Design the back half of a toy robot's hips, which meets a front half on a flat plane through the waist's vertical axis; together they hold the walking gearbox and carry a 0.5 kg upper body that turns endlessly. Measured from that axis and the floor, the torso's floor lies from 216.6 to 220.2 mm with a 26.4 mm round hole to turn in; above it stands a fixed gear whose 9.6 mm tube has two lugs, 3 mm wide, 2.3 mm thick, reaching 7 mm fore and aft with their tops at 221.85 mm, and these may neither turn under 0.15 N m nor lift. The gear's sleeve starts at 223.75 mm, a push rod slides and turns on the axis through the gear's tube and down into the hips, where it is 4.4 mm thick, and two 0.8 mm wires from the gear's slip rings come down beside the tube, about 6 mm from the axis toward +x. The gearbox spans x −18.7 to −2.5, heights 180 to 211, and reaches 12.3 mm behind the plane, a 2.5 mm bearing plate at x 17, heights 169.5 to 204.3, reaches 17.5 mm, and thighs centred at x ±30 swing 5 degrees each way up to 191 mm; 100,000 are needed a year, for indoor use.

The torso has to turn on the hips without lifting off, and the gear above has to stand still. This half therefore carries half of a 26 mm spigot with a groove 3.85 mm high, which leaves the torso's floor at least 0.25 mm of play, and a wider collar above holds it down.

Two ribs stand 3.1 mm apart under the spigot's 1.8 mm top plate. They grip one lug of the gear as the halves close, so it needs no screw. At 0.15 N m each lug presses with about 12 N.

ABS with 2 mm walls suits a large shell at this volume. All ribs run rearward, so a plain two-part mould makes it. Some are notched to the gearbox and to the bearing plate with 0.05 mm of room, and closing the hips locates both. Two screws enter from the front and two from behind. The sides are cut away for the thighs.

The part in build123d (millimetres):

```python
"""Pelvis rear. X runs across, Y up from the floor and Z toward the front; the waist's axis is X = Z = 0, and the halves meet on Z = 0."""

import math
from bisect import bisect
from functools import cache
from itertools import accumulate
from build123d import *

FRONT, REAR = 1, -1
WALL = 2
RIB = 1.3  # at its tip
DRAFT, BOSS_DRAFT, END_DRAFT, LEAN = 0.7, 0.6, 1, 2.5  # pads, bosses, end walls, round skins at the parting
PILOT_D, PILOT_DEPTH, CLEAR_D = 2.05, 8, 2.9
BOSS_D, TUBE_D, WELL_D, FLOOR, SOCKET = 5.4, 8.2, 5.5, 2, 1.2
HIP_Z = 175
CRANK_Z = 198
WAIST_Z = 215


def outline(points, z=0, inset=0):
    """A closed outline through corners (x, y) or (x, y, radius), moved inward by inset."""
    if sum(a[0] * b[1] - b[0] * a[1] for a, b in zip(points, [*points[1:], points[0]])) < 0:
        points = points[::-1]
    spots, corners = [Vector(p[0], p[1], z) for p in points], []
    for k, spot in enumerate(spots):
        a, b = (spot - spots[k - 1]).normalized(), (spots[(k + 1) % len(spots)] - spot).normalized()
        spot += Vector(-a.Y - b.Y, a.X + b.X) * (inset / (1 + a.dot(b)))
        turn = math.atan2(a.cross(b).Z, a.dot(b))
        r = max(points[k][2] - inset * math.copysign(1, turn), 0.2) if points[k][2:] and points[k][2] else 0
        run, bulge = r * math.tan(abs(turn) / 2), r / math.cos(turn / 2) - r
        corners.append([spot - a * run, spot + (b - a).normalized() * bulge, spot + b * run] if r else [spot])
    edges = []
    for this, following in zip(corners, [*corners[1:], corners[0]]):
        edges += [Edge.make_three_point_arc(*this)] if this[1:] else []
        edges.append(Edge.make_line(this[-1], following[0]))
    return Wire(edges)


def rect(x0, x1, y0, y1, r=0):
    return [(x0, y0, r), (x1, y0, r), (x1, y1, r), (x0, y1, r)]


def flip(points):
    return [(-p[0], *p[1:]) for p in points]


def both(points):
    """A symmetric outline from its right half."""
    return [*points, *flip([p for p in points if p[0]])[::-1]]


def stroke(a, b, width, r=0):
    """The outline of a bar from a to b."""
    k = width / 2 / math.dist(a, b)
    dx, dy = (a[1] - b[1]) * k, (b[0] - a[0]) * k
    return [(a[0] - dx, a[1] - dy, r), (b[0] - dx, b[1] - dy, r), (b[0] + dx, b[1] + dy, r), (a[0] + dx, a[1] + dy, r)]


def tiers(points, levels, side=1, inset=0):
    """A faceted block: the outline at each (height, inset). With inset, the room inside it."""
    last = len(levels) - 1
    return Solid.make_loft([outline(points, side * (z - inset * (k == last) - 0.4 * inset * (0 < k < last) - inset * (k == 0)), i + inset) for k,
        (z, i) in enumerate(levels)], ruled=True)


def pad(points, tip, root, draft=DRAFT, inset=0):
    """A drafted prism that has the outline's size at its tip and grows toward its root."""
    grown = abs(root - tip) * math.tan(math.radians(draft))
    return Solid.make_loft([outline(points, tip, inset), outline(points, root, inset - grown)], ruled=True)


def peg(x, y, d, tip, root, draft=DRAFT):
    """A drafted round pin, of diameter d at its tip."""
    h, at = abs(root - tip), Plane((x, y, tip), x_dir=(0.6, 0.8, 0), z_dir=(0, 0, root - tip))
    return Solid.make_cone(d / 2, d / 2 + h * math.tan(math.radians(draft)), h, at) if draft else Solid.make_cylinder(d / 2, h, at)


def turned(profile, axis, at=0, side=1, lean=LEAN):
    """A body of revolution through (place, radius) about a line in the parting along "X" (at that Y) or "Y"; its square faces get draft."""
    points = [list(p) for p in [(profile[0][0], 0), *profile, (profile[-1][0], 0)]]
    for p, q, step in [(p, q, q[1] - p[1]) for p, q in zip(points, points[1:]) if p[0] == q[0]]:
        (q if step > 0 else p)[0] += step * math.tan(math.radians(lean))
    place = (lambda a, r: (a, at, -side * r)) if axis == "X" else (lambda a, r: (at, a, -side * r))
    return Solid.revolve(Face(Wire.make_polygon([place(*p) for p in points])), 360, Axis(place(0, 0), (1, 0, 0) if axis == "X" else (0, 1, 0)))


def even(rows, count):
    """Rows at even steps, on curves that pass through the given ones and never overshoot them."""
    steps = [math.hypot(b[0] - a[0], max(abs(v - u) for u, v in zip(a[1:4], b[1:4]))) for a, b in zip(rows, rows[1:])]
    rates = [[(v - u) / h for u, v in zip(a, b)] for a, b, h in zip(rows, rows[1:], steps)]
    slopes = [rates[0], *([2 * p * q / (p + q) if p * q > 0 else 0 for p, q in zip(a, b)] for a, b in zip(rates, rates[1:])), rates[-1]]
    out = []
    for i in range(count):
        s, k = i * sum(steps) / (count - 1), 0
        while k < len(steps) - 1 and s > steps[k]:
            s, k = s - steps[k], k + 1
        t, h = s / steps[k], steps[k]
        out.append([(1 + 2 * t) * (1 - t) ** 2 * a + t * (1 - t) ** 2 * h * p + t * t * (3 - 2 * t) * b + t * t * (t - 1) * h * q for a, b, p,
            q in zip(rows[k], rows[k + 1], slopes[k], slopes[k + 1])])
    return out


def section(y, x0, x1, depth, n, side, tilt, past):
    """Half a superellipse from x0 to x1 that leans in by the draft and runs a little past the parting."""
    half, slope = (x1 - x0) / 2, math.tan(math.radians(LEAN))
    turns = [k * math.pi / 200 for k in range(201)]
    fine = [(half + past * slope, -past), *(((half - slope * z) * math.copysign(abs(math.cos(t)) ** (2 / n), math.cos(t)), z) for t in turns
        for z in [depth * abs(math.sin(t)) ** (2 / n)]), (-half - past * slope, -past)]
    run, points = [0, *accumulate(math.dist(a, b) for a, b in zip(fine, fine[1:]))], []
    for k in range(19):
        s = run[-1] * k / 18
        i = min(bisect(run, s), len(run) - 1) - 1
        x, z = (a + (b - a) * (s - run[i]) / (run[i + 1] - run[i]) for a, b in zip(fine[i], fine[i + 1]))
        points.append(Vector(x0 + half + x, y + tilt * z, side * z))
    ways = [Vector(-slope, tilt * way, side * way).normalized() * (run[-1] / 18) for way in (1, -1)]
    return Wire([Edge.make_spline(points, ways, parameters=list(range(19)), scale=False), Edge.make_line(points[-1], points[0])])


@cache
def body(rows, side=FRONT, grow=0, ends=None):
    """Half a sculpted link through rows (y, x0, x1, front depth, rear depth, fullness), grown by a relief's height or shrunk by a wall; ends: how far each end moves out."""
    rows = even([(*r[:3], r[3 if side > 0 else 4], r[5]) for r in rows], 2 * len(rows) + 3)
    wires, last, ends = [], len(rows) - 1, ends or (grow, grow)
    for k, row in enumerate(rows):
        a, b = rows[max(k - 1, 0)], rows[min(k + 1, last)]
        slopes = [way * (b[i] - a[i]) / (b[0] - a[0]) for i, way in ((1, -1), (2, 1), (3, 1))]
        mean = sum(slopes) / 3
        shift = -grow * mean / math.hypot(1, mean)
        sizes = [row[i] + way * (grow * math.hypot(1, s) + s * shift) for (i, way), s in zip(((1, -1), (2, 1), (3, 1)), slopes)]
        wires.append([row[0] + shift, *sizes, row[4]])
    low, high = rows[0][0] - ends[0] - wires[0][0], rows[-1][0] + ends[1] - wires[-1][0]
    ease = lambda k: max(0, 1 - 2 * k / last) ** 2
    tilt = math.tan(math.radians(END_DRAFT))
    return Solid.make_loft([section(w[0] + low * ease(k) + high * ease(last - k), *w[1:], side, tilt * (1 - 2 * k / last), 4 - 0.3 * grow) for k,
        w in enumerate(wires)])


def beyond(side, z=0):
    """All that lies on the other side of the parting."""
    return Solid.make_box(400, 700, 100, Plane((-200, -200, z - 100 if side > 0 else z)))


def within(shapes, limit):
    return [s for shape in shapes for s in Compound(shape.intersect(limit) or []).solids()]


def union(shapes):
    return shapes[0].fuse(*shapes[1:]) if shapes[1:] else shapes[0]


def put(*shapes):
    add(list(shapes), clean=False)


def cut(*shapes):
    add(list(shapes), mode=Mode.SUBTRACT, clean=False)


def emboss(raised, outlines, side=FRONT, top=50):
    """Relief on a curved skin: the outlines, up to the skin's raised copy."""
    put(*within([pad(o, side * top, -side * 2, 0.6, 0.15) for o in outlines], raised))


def dot(x, y, d):
    """The outline of a rivet's head."""
    return rect(x - d / 2, x + d / 2, y - d / 2, y + d / 2, 0.45 * d)


def hollow(side, rooms, keep=()):
    """Hollows a half shell and parts it; the bosses and ribs in keep stay standing."""
    room = union(rooms)
    cut(*(room.cut(*keep) if keep else room).solids())
    cut(beyond(side))
    if across := within([k for k in keep if min(side * v.Z for v in k.vertices()) < -0.01], beyond(side)):
        put(*across)


def boss(x, y, z, side, root=60):
    return peg(x, y, BOSS_D, z, side * root, BOSS_DRAFT)


def pilot(x, y, z, side, depth=PILOT_DEPTH):
    lead = Solid.make_cone(PILOT_D / 2 + 0.5, PILOT_D / 2 - 0.1, 0.6, Plane((x, y, z - side * 0.1), z_dir=(0, 0, side)))
    return peg(x, y, PILOT_D - depth * 0.018, z + side * depth, z - side, 0.52).fuse(lead)


def tube(x, y, z, side, root=60):
    return peg(x, y, TUBE_D, z - side * SOCKET, side * root, BOSS_DRAFT)


def well(x, y, z, side, root=60):
    steps = [(0, -SOCKET - 1), (BOSS_D / 2 + 0.25, -SOCKET - 1), (BOSS_D / 2 + 0.1, 0), (CLEAR_D / 2, 0), (CLEAR_D / 2, FLOOR), (WELL_D / 2, FLOOR)]
    h = root - side * z
    steps += [(WELL_D / 2 + (h - FLOOR) * math.tan(math.radians(BOSS_DRAFT)), h), (0, h)]
    return Solid.revolve(Face(Wire.make_polygon([(x + 0.6 * r, y + 0.8 * r, z + side * t) for r, t in steps])), 360, Axis((x, y, 0), (0, 0, 1)))


def fastening(side, heads, screws):
    """What stands inside a half for its screws, whose heads lie in the half named by heads."""
    return [(tube if side == heads else boss)(*s, side) for s in screws]


def screw_holes(side, heads, screws, depth=PILOT_DEPTH):
    return [well(*s, side) if side == heads else pilot(*s, side, depth) for s in screws]


def rod(axis, at, r, start, end, side=1):
    """A round seat along a line in the parting."""
    return turned([(start, r), (end, r)], axis, at, side, 0)


DC_MOTOR_BODY = 25  # length of the can and its end cap
DC_MOTOR_TABS = 3  # length of the terminals behind it
BAR_Y, LINK_Y = -10, 12
CASE = [(-12.3, -13, 12), (31.7, -13, 5), (31.7, 12, 6), (20, 17.8, 8), (-3, 17.8, 4), (-12.3, 8, 10)]
CASE_DEPTH = 14.2
LID_T = 2
WALK_BOX_X = -4.5
OUTRIGGER_X, OUTRIGGER_T, OUTRIGGER_TOP, HIP_EAR = 17, 2.5, -6.3, 5.5
ROD_FOOT_D = 4.4
GUIDE_D = 9.6
LUG_W = 3
LUG_T = 2.3
PELVIS = ((165, -30, 30, 28, 28, 3.5), (178, -39, 39, 35, 34, 3.8), (193, -44, 44, 37.5, 35, 4), (203, -41, 41, 37.5, 33.5, 4), (WAIST_Z, -37.5, 37.5, 36, 31, 4))
LEG_OPENING = [(12, 155), (12, 165.6), (44, 192.5), (60, 192.5), (60, 155)]
POUCH, POUCH_LEVELS = [(31, 197), (46, 197, 2), (46, 205, 6), (41.5, 214, 2), (31, 214)], [(-3, 0), (15, 0.4), (19, 2.5)]
PELVIS_FRONT_SCREWS = [(x, 193, -14) for x in (-31.5, 31.5)]
PELVIS_REAR_SCREWS = [(x, 207, 15) for x in (-31, 31)]
BELT_PEGS, BELT_PEG_D = [(0, 186), (-25, 209), (25, 209)], 3.5
SPIGOT_R, COLLAR_R, TORSO_FLOOR, SPIGOT_TOP, SPIGOT_PLATE, CAM_RISE = 13, 18, (216.6, 220.2), 223.7, 1.8, 3.2  # greased


def cradle(place, x, y, side, tip, room=0):
    """A rib with the gearbox's outline notched into it; room: how far the gearbox can slide toward +X."""
    return pad(rect(*x, *y), side * tip, side * 45, BOSS_DRAFT).cut(*(Pos(shift, 0, 0) * place * pad(CASE, -20, 8, 0, -0.05) for shift in {0, room}))


WALK_BOX = Plane((WALK_BOX_X, CRANK_Z, 0), x_dir=(0, 0, 1), z_dir=(1, 0, 0)).location
side = REAR

(low, top), under = TORSO_FLOOR, SPIGOT_TOP - SPIGOT_PLATE
slab = lambda y0, y1, tip, root: pad(rect(-20, 20, y0, y1), side * tip, side * root, 0.55)
drum = lambda r: rod("Y", 0, r, 205, 230, side)
with BuildPart() as pelvis:
    put(body(PELVIS, side))
    if side == FRONT:
        pipe = stroke((17.5, 181), (38, 198), 4.2, 1.8)
        emboss(body(PELVIS, side, 1.4), [pipe, flip(pipe), rect(21, 29, 199.5, 202, 1), rect(-29, -21, 199.5, 202, 1)], top=40)
        coils = [stroke((x + 1.05, y - 1.25), (x - 1.05, y + 1.25), 1.3) for x, y in ((21.5 + 1.7 * k, 184.3 + 1.4 * k) for k in range(4))]
        emboss(body(PELVIS, side, 2.2), [f(o) for f in (list, flip) for o in (*coils, dot(19, 182.3, 2.6))], top=40)  # the pipes are ribbed, and end in knobs
        put(*(peg(x, y, 9, 36, 25, 3) for x, y, _ in PELVIS_FRONT_SCREWS))
    put(*(tiers(o, POUCH_LEVELS, side) for o in (POUCH, flip(POUCH))), pad(both([(2, 161.5), (3.6, 166.5)]), side * 27, -side))
    put(*(pad(rect(s * (x - 2.8), s * x, y, y + 1.6), side * 11, -side) for s in (1, -1) for x, y in ((47, 199), (47, 202.2), (46.4, 205.4), (45, 208.6))))  # ribs on the pouches
    put(*within([drum(COLLAR_R)], slab(WAIST_Z - 1.4, SPIGOT_TOP - 0.2, 20, -1)))  # the spigot, and the groove that the torso turns in
    cut(slab(low - 0.1, top + 0.15, -1, 20).cut(drum(SPIGOT_R)))
    if side == FRONT:  # the front half's cam, for a switch in the torso
        cam = outline(both([(12, 12.5), (1.8, COLLAR_R + CAM_RISE, 3)]))
        put(*within([pad(rect(-14, 14, top + 0.6, SPIGOT_TOP - 0.5), 23, 10)], Solid.extrude(Plane.XZ.offset(-top) * Face(cam), (0, 5, 0))))
    keep = [*fastening(side, FRONT, PELVIS_FRONT_SCREWS), *fastening(side, REAR, PELVIS_REAR_SCREWS), pad(rect(-4.5, 4.5, WAIST_Z, WAIST_Z + 1.8), 0, side * 15),
        *(pad(rect(s * (LUG_W / 2 + 0.05), s * (LUG_W / 2 + 1.6), under - LUG_T - 0.3, under + 1), side * (GUIDE_D / 2 + 0.2), side * 15, BOSS_DRAFT) for s in (1, -1))]  # these grip the waist gear's lug
    case = (WALK_BOX_X - CASE_DEPTH, WALK_BOX_X + LID_T)
    brace = [OUTRIGGER_X + (OUTRIGGER_T + s * RIB) / 2 for s in (-1, 1)]  # ribs that cradle the bearing plate
    if side == FRONT:
        behind = case[1] + DC_MOTOR_BODY + DC_MOTOR_TABS / 2 + 0.1
        keep += [cradle(WALK_BOX, (-11.7, -10.4), (177, 214), side, 21), pad(rect(behind + 0.2, behind + 1.5, CRANK_Z - 3, CRANK_Z + 3), 19, 45, BOSS_DRAFT),
                 pad(rect(*brace, HIP_Z + 1.5, HIP_Z + 8), HIP_EAR - BAR_Y + 0.05, 45, BOSS_DRAFT)]
    else:
        keep += [cradle(WALK_BOX, (-11.7, -10.4), (184, 214), side, 0),
                 pad(rect(case[0] - 1.6, case[1] + 1.6, CRANK_Z - 0.7, CRANK_Z + 0.7), -10.6, -45,
                     BOSS_DRAFT).cut(pad(rect(case[0] - 0.05, case[1] + 0.05, 190, 206), CASE[0][0] - 0.05, 0)),
                 pad(rect(*brace, HIP_Z + 3, 214), -2, -45, BOSS_DRAFT).cut(pad(rect(12, 24, HIP_Z, CRANK_Z - OUTRIGGER_TOP + 0.05), -LINK_Y - HIP_EAR - 0.05, 1, 0.55))]
    rooms = [body(PELVIS, side, -WALL), *(tiers(o, POUCH_LEVELS, side, WALL) for o in (POUCH, flip(POUCH))),
        *within([drum(SPIGOT_R - WALL)], slab(210, under - 0.05, 12, -1))]
    hollow(side, rooms, keep)
    cut(*(pad(o, -side, side * 40) for o in (LEG_OPENING, flip(LEG_OPENING))), *(pad(rect(s * 9, s * 16, 160, 168.5), side * 21, -side) for s in (1, -1)),
        rod("Y", 0, ROD_FOOT_D / 2 + 0.15, 213, 218, side), rod("Y", 0, GUIDE_D / 2 + 0.1, under - 0.5, SPIGOT_TOP + 1, side))
    cut(*screw_holes(side, FRONT, PELVIS_FRONT_SCREWS, 10), *screw_holes(side, REAR, PELVIS_REAR_SCREWS, 10))
    cut(pad(rect(3.5, 7.4, under - 0.5, SPIGOT_TOP + 1), side * 1.8, -side))  # the slip rings' wires lie in this notch
    if side == FRONT:
        cut(*(peg(x, y, BELT_PEG_D + 0.1, 30, 45, 0) for x, y in BELT_PEGS))

result = pelvis.part
```
